The body of a rail-hung inspection robot hangs from two swivels. This part joins them. Sizes are in mm from the front swivel's axis, with y toward the tail.

- Swivel housings, 68 across, pass through at y 0 and 420. They move on rubber mounts and need 3 all round. Each takes four M6 screws from below, on a 92 circle at 45°.
- Chassis below: M5 at x ±130, y 34, 150, 270, 450, 576.
- Covers above: M4 at x ±114, y 48, 310, 564, and x ±100, y 594.
- Brackets below: M4 at x −38, y 248 and 288, and x −80 and −40, y 582.
- A reader looks up through 40 × 52, centred on x 18, y 268.
- Load: 300 N, at worst midway between the swivels.
- Room: x ±140.5, y −70 to 620, narrowing from y 10 to x ±100 at y −65.
- Damp air. 40 a year.

Everything meets this part in one plane, so a flat plate does the job: 6061, which stands the damp bare, laser-cut, then drilled and tapped.

The threads set the thickness. At 8 mm an M6 thread is 1.3 diameters long, and no screw needs a loose nut.

Two 74 mm holes give the housings their 3 mm. Four large windows take out about 0.8 kg. Beside the front pair, 120 mm of plate width is left. With all 300 N at mid-span the moment is 300 × 420 / 4 = 31,500 N mm, and the stress 31,500 / (120 × 8² / 6) = 25 MPa, about a tenth of yield. That ignores any help from the chassis.

The front corners are cut back to a half-width of 84 mm to stay inside the narrowing cover. The reader has its own 40 × 52 mm window.

The part in CadQuery (millimetres):

```python
"""Coupling plate. The front swivel's axis is at y = -180, with y toward the tail; the plate's underside is at z = -53."""

import math
import cadquery as cq


def circle_of(d, count, y=0, first=45):
    return [(d / 2 * math.cos(math.radians(first + 360 * k / count)), y + d / 2 * math.sin(math.radians(first + 360 * k / count))) for k in range(count)]


def grid(xs, ys):
    return [(x, y) for x in xs for y in ys]


def both(size, about=0):
    return (about - size, about + size)


KINGPIN_Y = (-180, 240)
TAPE_X = 18
BUSH_PCD = 92
PLATE_Z, PLATE_T, SWIVEL_HOLE = -53, 8, 74
PLATE_OUTLINE = [(84, -245), (140, -165), (140, 425), (-140, 425), (-140, -165), (-84, -245)]
READER_Y = 88
READER_SIZE = (70, 70, 50)
READER_X, READER_VIEW = TAPE_X - READER_SIZE[0] / 2, (*both(20, TAPE_X), *both(26, READER_Y), 4)
READER_FEET = grid([READER_X - 21], both(20, READER_Y))
PLATE_WINDOWS = [(*sorted((s * 20, s * x)), *ys, 20) for s in (1, -1) for x, ys in ((100, (-118, 44)), (96, (306, 390)))] + [READER_VIEW]
ROOF_SCREWS, TAIL_TOP_SCREWS = grid(both(114), (-132, 130, 384)), grid(both(100), [414])
TAIL_BRACKET_FEET = grid((-80, -40), [402])
FLANGE_SCREWS = grid(both(130), (-146, -30, 90, 270, 396))
PLATE_HOLES = [(6, [spot for y in KINGPIN_Y for spot in circle_of(BUSH_PCD, 4, y)]), (5, FLANGE_SCREWS),
               (4, ROOF_SCREWS + TAIL_TOP_SCREWS + READER_FEET + TAIL_BRACKET_FEET)]


def window(x0, x1, y0, y1, r):
    return (
        cq.Workplane("XY", origin=((x0 + x1) / 2, (y0 + y1) / 2, PLATE_Z))
        .rect(x1 - x0, y1 - y0)
        .extrude(PLATE_T)
        .edges("|Z")
        .fillet(r)
    )


plate = (
    cq.Workplane("XY", origin=(0, 0, PLATE_Z))
    .polyline(PLATE_OUTLINE)
    .close()
    .extrude(PLATE_T)
)
plate = plate.edges("|Z").filter(lambda e: abs(e.Center().y + 165) < 1).fillet(10)
plate = plate.edges("|Z and <Y").fillet(15)
plate = plate.edges("|Z and >Y").fillet(6)

for corners in PLATE_WINDOWS:
    plate = plate.cut(window(*corners))

for d, spots in [(SWIVEL_HOLE, grid([0], KINGPIN_Y)), *PLATE_HOLES]:
    plate = plate.cut(
        cq.Workplane("XY", origin=(0, 0, PLATE_Z))
        .pushPoints(spots)
        .circle(d / 2)
        .extrude(PLATE_T)
    )

result = plate
```
